This rib ends a drone's outer wing panel. It carries the winglet and the aileron's outermost hinge. Its section is 296 mm in chord, 14.2% thick with 3% camber, inside bonded skins. Positions run back from the leading edge and up from the chord line: front spar tube Ø31.75 at 113 and 8.5 mm; rear tube Ø19.05 at 206 and 1 mm; two Ø8 winglet dowels at 63 and 8 mm and at 163 and 5 mm; a Ø4.8 hinge rod at 243 and 0 mm, which stays dry and must turn freely. The winglet is glued on outside and pulls with up to 60 N about 150 mm further out. The hinge takes about 22 N. Foam is poured against the inner face as far back as a web at 220 mm, which keeps it from the hinge rod. The skins end at 237 mm, over the aileron's nose. The aircraft lives outdoors; 80 ribs a year.

Two things decide this rib: a good face for the winglet's glue and a bearing for the rod.

It is 4 mm phenolic laminate, cut flat. The rod turns directly in it, in a reamed Ø4.9 hole, without a bush or grease. At 22 N the pressure is 22 / (4.8 × 4) = 1.1 MPa. The hole runs through to the winglet's glue and the rod ends flush there, so bare glue would seize the rod's end. Before the winglet is glued on, a 12 mm disc of polyester tape therefore covers the hole's outer mouth. It is at most 0.1 mm thick, to fit in the 0.18 mm of glue, and a dab of talc on the middle of its sticky side keeps the rod's end from sticking to it.

Unlike an ordinary wing rib it has no lightening windows. But for the taped disc and the holes for tubes and dowels, the whole face stays for the winglet's glue, which takes the 60 N × 150 mm = 9 N m of bending, and the foam has a closed end to rise against once waxed pins fill the dowel holes. The pins reach 10 mm past the inner face, to leave room for the dowels. The two dowels sit 100 mm apart in Ø8.2 holes and set the winglet's place and angle while the glue cures.

The spar tubes pass through holes with 0.2 mm of play for epoxy. The outline runs over 282 of the chord's 296 mm, so it also closes the wing behind the aileron's end, but for the last 14 mm.

CAD program (build123d, mm):

```python
"""Tip rib, lying flat: x runs aft, with the leading edge at x = 1172; y is up from the chord line."""

import math
from collections import namedtuple
from build123d import *

def cos(degrees):
    return math.cos(math.radians(degrees))


SIDES = (1, -1)  # starboard, port
BOND = 0.1
PLATE_3 = 3.04
PLATE_5 = 4.76
PITCH = {3: 0.5, 4: 0.7, 5: 0.8, 6: 1, 8: 1.25, 10: 1.5, 12: 1.75}
SEAM_GAP = 0.4
TAB_PLAY = 0.2
SKIN = 1
WING_S = 3095
WING_LE, WING_TE = (1120, 1172), (1588, 1468)
WING_THICK, WING_CAMBER, CAMBER_END = 0.142, 0.03, 0.75  # section
JOINT_S = 1850
JOINT_GAP = 0.5
REAR_X = 1378
REAR_Z = 1
TUBE_X = 1285
TUBE_Z = 8.5
TUBE_D = 31.75
PIN_D = 19.05
WEB_X = 1393
WEB_T = 2
RIB_T, HINGE_RIB_T, SERVO_RIB_T = 3, 4, PLATE_5
LOOM_X = 1208
LOOM_Z = 11
PANEL_PLUG_D = 12
DOWEL_D = 8
DOWELS = ((1235, 8), (1335, 5))
AILERON_X = 1415
HINGE_D = 4.8
LUG_R = 6.5
LUG_NECK = 6
FLAP_GAP = 2
HORN_T = PLATE_3
PUSHROD_L = 90
BALL_W = 6
SERVO_L = 40.5
SERVO_W = 20.5
SERVO_OFF = 10
SERVO_HOLES = (48, 10)
SERVO_ARM_T = 3
SERVO_REACH = 14
AILERON_S = (JOINT_S + JOINT_GAP + HINGE_RIB_T + FLAP_GAP, WING_S - HINGE_RIB_T - FLAP_GAP)
Drilling = namedtuple("Drilling", "at along d depth thread flat ream sink", defaults=(0, False, False, 0))
UP = (0, 0, 1)
DOWN = (0, 0, -1)


def drill(holes):
    """Cuts holes into the part that is being built. A tapped hole has its major diameter as deep as "thread", and its core beyond."""
    cores = [(hole, hole.d - PITCH[hole.d] if hole.thread else hole.d, hole.depth) for hole in holes]
    for cuts in ([(hole, hole.d, hole.thread) for hole in holes if hole.thread], cores):
        if cuts:
            add([Solid.make_cylinder(d / 2, depth, Plane(hole.at, z_dir=hole.along)) for hole, d, depth in cuts], mode=Mode.SUBTRACT)
    for hole in (hole for hole in holes if hole.sink):
        add(Solid.make_cone(hole.sink / 2 + 1, 1, hole.sink / 2, Plane(hole.at, z_dir=hole.along).offset(-1)), mode=Mode.SUBTRACT)


def through(spots, d, thickness, tapped=False, ream=False):
    """Holes through a flat piece that lies on z = 0."""
    depth = thickness + (5 * PITCH[d] if tapped else 3)
    return [Drilling((x, y, thickness), DOWN, d, depth, thickness + 2 * PITCH[d] if tapped else 0, ream=ream) for x, y in spots]


def steps(a, b, count):
    return [a + (b - a) * k / count for k in range(count + 1)]


def curve(points):
    """A line through two points, an arc through three, or a spline through more."""
    points = [Vector(p) for p in points]
    if len(points) > 3:
        return Edge.make_spline(points, parameters=list(range(len(points))))
    return Edge.make_three_point_arc(*points) if len(points) == 3 else Edge.make_line(*points)


def closed(runs):
    """A wire through runs of points, with lines where one run doesn't end at the next."""
    edges = []
    for run, after in zip(runs, runs[1:] + runs[:1]):
        edges.append(curve(run))
        if (Vector(run[-1]) - Vector(after[0])).length > 1e-6:
            edges.append(curve([run[-1], after[0]]))
    return Wire(edges)


def flat(sketch, thickness, holes=()):
    """A piece cut from sheet, lying on z = 0, with its drilled holes."""
    with BuildPart() as piece:
        extrude(sketch, thickness, dir=UP)
        drill(holes)
    return piece.part


CHORDWISE = [(1 - cos(a)) / (1 - cos(140)) for a in steps(0, 140, 20)]


def foil_height(t, face, thick, camber):
    """Height over the chord of the upper (1) or lower (-1) face at the fraction t: NACA four-digit thickness on a forward camber."""
    u = min(t / CAMBER_END, 1)
    return 6.75 * camber * u * (1 - u) ** 2 + face * 5 * thick * (0.2969 * max(t, 0) ** 0.5 - 0.126 * t - 0.3516 * t ** 2 + 0.2843 * t ** 3 - 0.1036 * t ** 4)


class Foil(namedtuple("Foil", "le te thick camber")):
    def height(self, x, face):
        return (self.te - self.le) * foil_height((x - self.le) / (self.te - self.le), face, self.thick, self.camber)

    def face(self, face, grow=0.0):
        """Points (x, z) of one face from nose to tail, grown outward; a shrunk face stops short of the trailing edge."""
        points = [(self.le - grow, 0)]
        for t in CHORDWISE[1:]:
            x = self.le + t * (self.te - self.le)
            slope = (self.height(x + 0.001, face) - self.height(x - 0.001, face)) / 0.002
            lean = face * grow / math.hypot(1, slope)
            points.append((x - slope * lean, self.height(x, face) + lean))
        return points if grow >= 0 else points[:1] + [p for p in points[1:] if face * p[1] > 1 or p[0] < (self.le + self.te) / 2]

    def run_out(self, face, grow, height=0.0):
        """The straight on which a grown face carries on behind the trailing edge, down to that height."""
        slope = face * self.height(self.te - 0.01, face) / 0.01
        return [self.face(face, grow)[-1], (self.te + (grow * math.hypot(1, slope) - height) / slope, face * height)]

    def collar(self, grow):
        """The whole section grown outward, round at the trailing edge."""
        upper, lower = self.face(1, grow), self.face(-1, grow)
        return [upper, [upper[-1], (self.te + grow, 0), lower[-1]], lower[::-1]]

    def blank(self):
        """A rib's outline, a bond line inside the skins."""
        upper, lower = self.face(1, -BOND), self.face(-1, -BOND)
        return Face(closed([upper, lower[::-1]]))


def wing_foil(s):
    f = s / WING_S
    return Foil(WING_LE[0] + f * (WING_LE[1] - WING_LE[0]), WING_TE[0] + f * (WING_TE[1] - WING_TE[0]), WING_THICK, WING_CAMBER)


OUTER_SKIN_S = (JOINT_S + JOINT_GAP, WING_S - SEAM_GAP / 2)


def arm_s(span):
    """Where a servo arm's inboard face lies: beyond the horn and the ball ends."""
    return span[0] + HORN_T + BALL_W


def servo_s(span):
    """Where the rib that carries the servo begins."""
    return arm_s(span) + SERVO_ARM_T + SERVO_REACH


def flap_skin_span(span):
    return (span[0] + HORN_T + BOND, span[1])


def middle(span):
    return sum(flap_skin_span(span)) / 2


OUTER_RIBS = {
    "panel": (OUTER_SKIN_S[0], HINGE_RIB_T), "servo": (servo_s(AILERON_S), SERVO_RIB_T), "bay": (2180, RIB_T),
    "hinge": (middle(AILERON_S) - HINGE_RIB_T / 2, HINGE_RIB_T), "end bay": (2790, RIB_T), "tip": (WING_S - HINGE_RIB_T, HINGE_RIB_T)}


def cut_round(x, z, d):
    with Locations((x, z)):
        Circle(d / 2, mode=Mode.SUBTRACT)


def window_slot(foil, start, end, band):
    """A lightening slot that keeps a band along both skins."""
    low, high = max(foil.height(x, -1) for x in (start + 6, end - 6)) + band, min(foil.height(x, 1) for x in (start + 6, end - 6)) - band
    with BuildSketch() as slot:
        with Locations(((start + end) / 2, (low + high) / 2)):
            SlotOverall(end - start, round(high - low))
    return slot.sketch


def cut_window(foil, start, end, band):
    add(window_slot(foil, start, end, band), mode=Mode.SUBTRACT)


NOSE_WINDOW = (30, 1258)


def hinge_hole(x, thickness):
    return through([(x, 0)], HINGE_D + 0.1, thickness, ream=True)


def servo_screws(hinge):
    return [(hinge - PUSHROD_L + SERVO_OFF + a * SERVO_HOLES[0] / 2, b * SERVO_HOLES[1] / 2) for a in SIDES for b in SIDES]


def cut_to_shroud(foil, hinge, lug):
    """Ends a rib ahead of the control surface's nose; with lug, a neck and an eye reach back to the hinge."""
    with Locations((hinge - foil.height(hinge, 1) - SKIN - 2, 0)):
        Rectangle(200, 80, align=(Align.MIN, Align.CENTER), mode=Mode.SUBTRACT)
    if lug:
        with Locations((hinge, 0)):
            Rectangle(foil.height(hinge, 1) + SKIN + 3, LUG_NECK, align=(Align.MAX, Align.CENTER))
            Circle(LUG_R)


def cut_servo_seat(hinge):
    with Locations((hinge - PUSHROD_L + SERVO_OFF, 0)):
        Rectangle(SERVO_L + 0.4, SERVO_W + 0.4, mode=Mode.SUBTRACT)


def outer_rib_holes(name):
    if name == "servo":
        return through(servo_screws(AILERON_X), 3, SERVO_RIB_T, tapped=True)
    return hinge_hole(AILERON_X, HINGE_RIB_T) if name in ("panel", "hinge", "tip") else []


name = "tip"

s, thickness = OUTER_RIBS[name]
foil = wing_foil(s + thickness)
with BuildSketch() as outline:
    add(foil.blank())
    if name == "hinge":
        cut_to_shroud(foil, AILERON_X, lug=True)
    elif name not in ("panel", "tip"):
        with Locations((WEB_X - WEB_T / 2 - BOND, 0)):
            Rectangle(200, 80, align=(Align.MIN, Align.CENTER), mode=Mode.SUBTRACT)
    cut_round(TUBE_X, TUBE_Z, TUBE_D + TAB_PLAY)
    cut_round(REAR_X, REAR_Z, PIN_D + TAB_PLAY)
    if name == "tip":
        for x, z in DOWELS:
            cut_round(x, z, DOWEL_D + TAB_PLAY)
    elif name == "panel":  # with the panel off, the servo comes out through this window
        cut_round(LOOM_X, LOOM_Z, PANEL_PLUG_D + TAB_PLAY)
        with Locations((AILERON_X - PUSHROD_L + SERVO_OFF, 0)):
            RectangleRounded(58, SERVO_W + 2, 3, mode=Mode.SUBTRACT)
    else:
        cut_window(foil, foil.le + NOSE_WINDOW[0], NOSE_WINDOW[1], 7)
        cut_servo_seat(AILERON_X) if name == "servo" else cut_window(foil, 1310, 1360, 7)

# Tape covers the hinge hole's outer mouth before the winglet is glued on.
result = flat(outline.sketch, thickness, outer_rib_holes(name))
```
